- Stands inside the foot of a hand truck's aluminium handle tube, where two M5 screws clamp the tube front to back between plastic shells.
- Tube: bore 20 mm wide, 30 mm deep, 1 mm walls. Datum is its foot. The screws cross at heights 7.5 and 52.
- The walls must not be drawn in when the screws are tightened.
- A sliding plug lands on top of this part when the handle is closed. It must land at height 58 and may bring 150 N. The plug has a small moulding gate mark in the middle of its underside.
- Rain runs down the tube and has to get out at the foot.
- It is pushed in at the foot by hand before the screws and must line up with them unaided. 100,000 a year.

The screws need something solid to clamp through, and the water needs a way past it. So the part is two bosses on a web, not a block that fills the tube.

Each boss is 10.5 mm wide round a 5.5 mm hole and runs the tube's full depth, 29.8 mm in a 30 mm bore. The walls close on it almost at once. A 2.5 mm web joins the bosses and sets the 58 mm height.

Flanges at top and bottom, 19.8 mm wide, centre the part so that the screws find their holes. They are only 10 mm long in the tube's depth. That leaves four openings of about 4.7 x 10 mm at the foot for rain; full flanges would shut it.

A shallow recess in the top clears the plug's gate mark.

Glass-filled nylon holds the clamping load with little creep. It is injection moulded along the screw holes, which therefore need no side cores.

The model, in CadQuery:

```python
"""Tube spacer. Stands in the outer tube's foot, so that the screws clamp through solid bosses. Short flanges centre it and leave the foot open for rain."""

import math

import cadquery as cq

WALL = 2.5
CHANNEL_H = (9, 103)
SCREW_HOLE = 5.5
TUBE_SCREWS = (16.5, 61)
SPACER_H = 58
OUTER = (22, 32, 348)
TUBE_WALL = 1
FIT = 0.2
SPACER_FLANGE = 10
SPACER_DRAFT = 0.6


def outline(corners, y):
    """A closed wire at y through corners (u, v) or (u, v, radius), the first one sharp."""
    path = cq.Workplane("XZ", origin=(0, y, 0)).moveTo(*corners[0])
    for before, (u, v, *radius), after in zip(corners, corners[1:], corners[2:] + corners[:1]):
        if radius:
            corner = cq.Vector(u, v)
            back = (cq.Vector(*before[:2]) - corner).normalized() * radius[0]
            ahead = (cq.Vector(*after[:2]) - corner).normalized() * radius[0]
            start = corner + back
            middle = corner + (back + ahead) * (1 - math.sqrt(0.5))
            end = corner + ahead
            path = path.lineTo(start.x, start.y).threePointArc((middle.x, middle.y), (end.x, end.y))
        else:
            path = path.lineTo(u, v)
    return path.close().val()


def mirrored(corners):
    return [(-u, *rest) for u, *rest in reversed(corners)]


def inset(length):
    """How far the draft moves a side over a length."""
    return length * math.tan(math.radians(SPACER_DRAFT))


def drafted(side, length):
    """The section from y = 0 to -length: true size at y = 0, narrowing outward."""
    wires = []
    for y in (0, length):
        corners = side(inset(y))
        wires.append(outline(corners + mirrored(corners), -y))
    return cq.Workplane(obj=cq.Solid.makeLoft(wires, True))


def inside(tube, play):
    return tube[0] - 2 * TUBE_WALL - play, tube[1] - 2 * TUBE_WALL - play


width, depth = inside(OUTER, FIT)
low, high = [h - CHANNEL_H[0] for h in TUBE_SCREWS]
boss = SCREW_HOLE / 2 + WALL


# Right-hand sides of the sections, with every face moved inward by i
def bare(i):
    return [
        (boss - i, i),
        (boss - i, low + boss - i, 2.5 - i),
        (WALL / 2 - i, low + boss - i, 1 + i),
        (WALL / 2 - i, high - boss + i, 1 + i),
        (boss - i, high - boss + i, 2.5 - i),
        (boss - i, SPACER_H - 1 - i, 5 - i),
    ]


def bottom_flange(i):
    return [
        (width / 2 - i, i),
        (width / 2 - i, WALL - i),
        (boss - i, WALL - i, 1 + i),
        (boss - i, low),
    ]


def top_flange(i):
    return [
        (boss - i, high - 1),
        (boss - i, SPACER_H - WALL + i, 1 + i),
        (width / 2 - i, SPACER_H - WALL + i),
        (width / 2 - i, SPACER_H - i),
    ]


def gate(i):
    return [(2.5 + i, SPACER_H - 0.7 - i), (2.5 + i, SPACER_H + 0.7 + i)]


spacer = (
    drafted(bare, depth / 2)
    .union(drafted(bottom_flange, SPACER_FLANGE / 2))
    .union(drafted(top_flange, SPACER_FLANGE / 2))
    .cut(drafted(gate, SPACER_FLANGE / 2))  # clears the plug's gate
)
for h in (low, high):
    hole = cq.Solid.makeCone(
        SCREW_HOLE / 2,
        SCREW_HOLE / 2 + inset(depth / 2),
        depth / 2,
        pnt=cq.Vector(0, 0, h),
        dir=cq.Vector(0, -1, 0),
    )
    spacer = spacer.cut(cq.Workplane(obj=hole))

result = spacer.mirror("XZ", union=True)
```
